- Closes the vacuum chamber of a window robot and carries its units. Datum: glass z = 0, middle x = y = 0.
- Chamber wall: centreline 32.7 mm round the axes (±73, 0), top at z 25.2, under foam 4 mm wide that needs 1.3 mm. Four ribs inside it, top z 26.5, bear the lid against the suction: x ±24 to ±42 at y ±11.
- Chassis bosses, top z 26.5, 2.9 x 9.5 screws: (±20, ±38.5), (±57, ±38.5), (±90, ±34.5). Pins of 2.4 mm: (0, ±38.5).
- Two gear drives stand at z 28.5 on the axes; 1.6 mm ears share the outer eight screws. Each has a 20 mm boss reaching down, a 20 x 1.5 O-ring, and a 2.6 mm locating hole at (±41.5, 0).
- Blower: 37 mm collar at the centre, sealed to the lid's top by a foam ring 50 mm across and 4.5 mm thick, pressed to 3 mm; ears at z 44, (30.3, 30.3) and (-33.3, -33.3), 3.5 mm screws.
- Battery side at y -28.7, z 34 to 63, needs a stop between x -55 and -41.
- Pressure tube at (42.5, -17).
- 3.3 kPa suction; drives react 1.5 N m.
- 60,000 a year.

The lid must stay airtight while it carries two drives and a blower. The suction presses on about 12,900 mm2 with 43 N. One ABS moulding, 2 mm thick, fills the space between bosses and drives and takes in every mount.

Each drive's boss passes a 20.4 mm hole with a 22.4 mm counterbore above it. This leaves 1.2 mm for the 1.5 mm O-ring, which is squeezed radially and so still seals when the lid bows. A collar under the lid gives the ring its floor.

One locating hole is round and the other a slot, so moulding shrinkage can't jam the pins. The four screws that hold only the lid stand on 1.6 mm pads, as thick as the drives' ears, so one screw length does for all twelve.

Two posts 15.5 mm tall carry the blower's ears. A ribbed wall up to z 52 stops the battery, a 2.4 mm pin clocks each drive, and a hollow stub takes the tube.

The part in FreeCAD (millimetres):

```python
"""Chamber lid."""

import math

import FreeCAD as App
import Part
from FreeCAD import Vector

RIB = 1.1
ROOT_R = 0.5
DRAFT, RIB_DRAFT = 1, 0.6
AXIS_X = 73  # each wheel from the middle
DECK = 28.5  # top of the chamber lid
LID_T = 2
LID_R = 35.5
EAR_R = 3.8
DRIVE_EARS = [(x, side * y) for x, y in ((-16, 38.5), (17, 34.5)) for side in (-1, 1)]
DRIVE_SCREWS = [(side * (AXIS_X + x), y) for side in (-1, 1) for x, y in DRIVE_EARS]
LID_SCREWS = [(sx * 20, sy * 38.5) for sx in (-1, 1) for sy in (-1, 1)]
LID_PINS = [(0, -38.5), (0, 38.5)]
DRIVE_PIN = -31.5  # clocks the gear case
PORT = (42.5, -17)  # stub for the pressure tube
BLOWER_Z = 26
BLOWER_COLLAR_D = 37
BLOWER_EAR_Z = 18
BLOWER_EARS = [(30.3, 30.3), (-33.3, -33.3)]
BATTERY_Y = -37.7
BATTERY = (54, 18, 28.5)
BATTERY_WALL_X, BATTERY_WALL_TOP = (-55, -41), 52
CASE_WALL = 1.6
BEARING_BOSS_D = 20
SCREW = 2.9
BLOWER_SCREW = 3.5
SIDES = (-1, 1)


def turned(*outline):
    """A body about z from its (radius, z) corners."""
    points = [Vector(r, 0, z) for r, z in outline]
    section = Part.Face(Part.makePolygon(points + points[:1]))
    return section.revolve(Vector(0, 0, 0), Vector(0, 0, 1), 360)


def post(d, root, end, draft=DRAFT):
    """A boss or core pin that is d across at its free end."""
    return turned((0, root), (d / 2 + abs(end - root) * math.tan(math.radians(draft)), root), (d / 2, end), (0, end))


def boss(d, root, end, draft=DRAFT):
    """A post that stands on a floor, with a fillet at its root."""
    r = d / 2 + (end - root) * math.tan(math.radians(draft))
    body = turned((0, root - 0.2), (r + 0.6, root - 0.2), (r + 0.6, root), (r, root), (d / 2, end), (0, end))
    corner = [e for e in body.Edges if isinstance(e.Curve, Part.Circle) and abs(e.Curve.Radius - r) < 1e-5]
    return body.makeFillet(ROOT_R, corner)


def bore(d, mouth, floor, lead=0.3, draft=0):
    """A hole with a lead-in at its mouth."""
    way = 1 if floor > mouth else -1
    end_r = d / 2 - abs(floor - mouth) * math.tan(math.radians(draft))
    return turned((0, mouth), (d / 2 + lead, mouth), (d / 2, mouth + way * lead), (end_r, floor), (0, floor))


def pilot(screw, mouth, floor, share=0.82):
    """The hole for a thread-forming screw."""
    return bore(round(share * screw, 1), mouth, floor, draft=RIB_DRAFT)


def rib(a, b, root, end, thick=RIB):
    """A rib from the point a to the point b, thick at its free edge."""
    run = Vector(*b) - Vector(*a)
    middle = Vector(*a) + run * 0.5
    slope = (end - root) * math.tan(math.radians(RIB_DRAFT))
    x, y = run.Length / 2, thick / 2
    body = Part.makeWedge(-x, 0, -y - slope, -y, -x + slope, x, end - root, y + slope, y, x - slope)
    upright = App.Rotation(Vector(1, 0, 0), 90)
    heading = App.Rotation(Vector(0, 0, 1), math.degrees(math.atan2(run.y, run.x)))
    body.Placement = App.Placement(Vector(middle.x, middle.y, root), heading * upright)
    return body


def slot(a, b, r):
    """The level face within the distance r of the line from a to b."""
    along = (b - a).normalize() * r
    side = Vector(-along.y, along.x, 0)
    outline = [
        Part.LineSegment(a - side, b - side),
        Part.Arc(b - side, b + along, b + side),
        Part.LineSegment(b + side, a + side),
        Part.Arc(a + side, a - along, a - side),
    ]
    return Part.Face(Part.Wire([curve.toShape() for curve in outline]))


def stadium(r, z):
    """The outline at the distance r round both wheel axes."""
    return slot(Vector(-AXIS_X, 0, z), Vector(AXIS_X, 0, z), r)


def copies(body, places):
    """The body at each of the (x, y) places."""
    return [body.translated(Vector(x, y, 0)) for x, y in places]


under = DECK - LID_T
up = Vector(0, 0, LID_T)
axes = [(side * AXIS_X, 0) for side in SIDES]

lid = stadium(LID_R, under).extrude(up)
solids = []
holes = []

for places, r in ((DRIVE_SCREWS + LID_SCREWS, EAR_R), (LID_PINS, 3.2), (BLOWER_EARS, 4.6)):
    for x, y in places:
        out = Vector(x - max(-AXIS_X, min(AXIS_X, x)), y, 0).normalize()
        tip = Vector(x, y, under)
        solids.append(slot(tip - out * 8, tip, r).extrude(up))
x, y = LID_PINS[0]
holes.append(Part.makeCylinder(1.3, LID_T, Vector(x, y, under)))
x, y = LID_PINS[1]
holes.append(slot(Vector(x, y - 0.3, under), Vector(x, y + 0.3, under), 1.3).extrude(up))

# as thick as a gear case's ears, so that one length of screw does for both
solids += copies(post(6.4, DECK, DECK + CASE_WALL), LID_SCREWS)
screw_hole = Part.makeCylinder(SCREW / 2 + 0.2, LID_T + CASE_WALL, Vector(0, 0, under))
holes += copies(screw_hole, DRIVE_SCREWS + LID_SCREWS)
holes.append(bore(BLOWER_COLLAR_D + 0.4, DECK, under, 0.5))

# each O-ring is squeezed radially against a bearing boss, so it seals when the vacuum bows the lid
solids += copies(turned((0, under), (14.5, under), (13.1, under - 1.4), (0, under - 1.4)), axes)
holes += copies(bore(BEARING_BOSS_D + 0.4, under, under - 2, 0.1), axes)
holes += copies(bore(BEARING_BOSS_D + 2.4, DECK, under), axes)

pin = turned((0, DECK), (1.2, DECK), (1.2, DECK + 1.7), (0.9, DECK + 2), (0, DECK + 2))
solids += copies(pin, [(side * (AXIS_X + DRIVE_PIN), 0) for side in SIDES])

solids += copies(boss(2 * BLOWER_SCREW, DECK, BLOWER_Z + BLOWER_EAR_Z, RIB_DRAFT), BLOWER_EARS)
holes += copies(pilot(BLOWER_SCREW, BLOWER_Z + BLOWER_EAR_Z, DECK), BLOWER_EARS)

y, x = BATTERY_Y + BATTERY[1] / 2 + 1.05, sum(BATTERY_WALL_X) / 2  # the battery's inner wall, with its gusset
solids.append(rib(*[(end, y) for end in BATTERY_WALL_X], DECK, BATTERY_WALL_TOP, 1.4))
solids.append(rib((x, y), (x, y + 5), DECK, BATTERY_WALL_TOP - 2, 1.4))

solids += copies(boss(3.2, DECK, DECK + 6), [PORT])
holes += copies(post(1.3, under, DECK + 6, RIB_DRAFT), [PORT])

result = lid.multiFuse(solids).removeSplitter().cut(holes).removeSplitter()
Part.show(result)
```
